Two of these carry an ion source's support plate above its base. The plate holds the anode, and an 80 mm magnet stands caged between plate and base with 0.5 mm of end play. Heights are from the base's top.

- Base: 10-32 threads, 12 mm deep, 57 mm from the axis at 0° and 180°.
- Plate: underside at 67.5 mm, 7 mm thick, with 5.3 mm holes.
- On the plate stands an upper rod with a 10-32 female thread. It needs 7 mm of stud and clamps the plate.
- Through the upper rod, a spring pulls with 220 N.
- The beam axis may be anywhere from vertical to horizontal.
- The rods pass beside the magnet and must not draw off its field.
- The magnet runs at about 520 °C, in vacuum. The joints must still unscrew on the bench, without grease.
- Make 300 a year.

The length between shoulders matters most, because any error comes straight off the magnet's 0.5 mm of play. A hexagon body 67.5 mm long sets it, with a flat shoulder at each end, and gives a spanner its grip. Turning from 9.53 mm hexagon bar leaves only the ends to cut.

The lower stud is 10 mm long. A 1.6 mm relief groove behind its thread lets the shoulder reach the base. This groove, 3.8 mm across, is the weakest section: the spring puts 220 N / 11.3 mm² = 19 N/mm² on it.

The upper stud is 14 mm long, 7 mm through the plate and 7 mm for the upper rod. Its first 5 mm are plain and lie inside the plate's hole.

Stainless steel 304 is nonmagnetic, so the rods don't form a bypass beside the magnet. Bare stainless threads would seize after running hot without grease, so the rod is gold-plated.

CAD program (FreeCAD, mm):

```python
"""Long tie rod."""

import math

import FreeCAD as App
import Part
from FreeCAD import Vector

# 10-32 thread
NO10_D = 4.83
NO10_PITCH = 0.794
LEAD_IN = 0.6  # chamfer that starts a thread or a pin
HEIGHT = 164
SOCKET_T = 12.5
PLUG_T = 25
TALL = 5
ANODE_SUNK = 22
ANODE_H = 21
ANODE_FOOT_H = 5
BACK_T = 9
PLATE_T = 7
ROD_AF = 9.53
STUD_IN = 10
TIE_STUD = 7
RELIEF_W = 1.6
PLUG_TOP = SOCKET_T + PLUG_T
ANODE_Z = HEIGHT - ANODE_SUNK - ANODE_H
BACK_TOP = ANODE_Z + ANODE_FOOT_H
PLATE_TOP = BACK_TOP - BACK_T - TALL
PLATE_Z = PLATE_TOP - PLATE_T
LONG_TIE_L = PLATE_Z - PLUG_TOP


def disc(d, z0, z1):
    return Part.makeCylinder(d / 2, z1 - z0, Vector(0, 0, z0))


def hexagon(af, z0, z1):
    r = af / 2 / math.cos(math.radians(30))
    points = [Vector(r * math.cos(math.radians(a)), r * math.sin(math.radians(a)), z0)
              for a in range(0, 360, 60)]
    profile = Part.Face(Part.makePolygon(points + points[:1]))
    return profile.extrude(Vector(0, 0, z1 - z0))


def root(d, pitch):
    return round(d - 1.3 * pitch, 1)


def relief(d, pitch, z0, z1):
    """The groove that lets a thread be screwed home to its shoulder."""
    return disc(d, z0, z1).cut(disc(root(d, pitch), z0, z1))


top = LONG_TIE_L + PLATE_T + TIE_STUD
rod = disc(NO10_D, -STUD_IN, top)
rod = rod.makeChamfer(LEAD_IN, [e for e in rod.Edges if isinstance(e.Curve, Part.Circle)])
rod = rod.cut(relief(NO10_D, NO10_PITCH, -RELIEF_W, 0))
rod = rod.fuse(hexagon(ROD_AF, 0, LONG_TIE_L)).removeSplitter()

result = rod
Part.show(result)
```
